Two upright steel plates carry a hose reel's spool between them, and this bar sets their spacing near the floor. The plates are 3 mm thick, with inner faces 194 mm apart, and each has an 11 mm hole for the bar's end. M10 lock nuts, 11.4 mm high, go on from outside.

The bar's centreline is 20 mm above the floor, and the plates' feet are 3 mm thick there. The spool's rim, 219 mm in radius, turns about an axis 248 mm higher and 68 mm to one side.

When someone tugs the hose sideways, each end of the bar has to resist 24 N m that tries to tilt the plate. Outdoor use. Two go in each reel, so 8,000 a year.

The bar has to set a length and keep the plates square to it, so each end has a shoulder and a threaded stud, and the shoulders are 194 mm apart.

The diameter is 19 mm. Its chamfered shoulder bears on the plate from the hole's 5.5 mm radius out to 9 mm. Such a ring stays shut all round as long as the moment is below the clamping force times (9² + 5.5²) / (4 × 9) = 3.09 mm, so 24 N m needs about 24,000 / 3.09 = 7.8 kN of clamping. On the 58 mm² of an M10 thread that is 134 MPa, little more than a third of the drawn steel's yield point. In the bar itself the bending stress is 24,000 / 673 = 36 MPa. It clears the spool's rim by 28.6 mm.

The studs are 16 mm long: 3 mm of plate and 11.4 mm of nut leave 1.6 mm showing, so the locking ring is fully engaged. The ends are chamfered to start the nuts.

It is turned from free-cutting 11SMnPb30 bright bar, whose drawn surface stays as the middle of the part, and zinc plated for the weather.

The part in CadQuery (millimetres):

```python
"""Tie bar."""

import cadquery as cq

FRAME_Y = 100
PED_T = 3
TIE_D = 19
TIE_THREAD = 10
TIE_STUD = 16
INNER_Y = FRAME_Y - PED_T

end = INNER_Y + TIE_STUD

bar = cq.Workplane("XY").cylinder(2 * INNER_Y, TIE_D / 2).edges("%CIRCLE").chamfer(0.5)
studs = cq.Workplane("XY").cylinder(2 * end, TIE_THREAD / 2).edges("%CIRCLE").chamfer(1)

result = bar.union(studs)
```
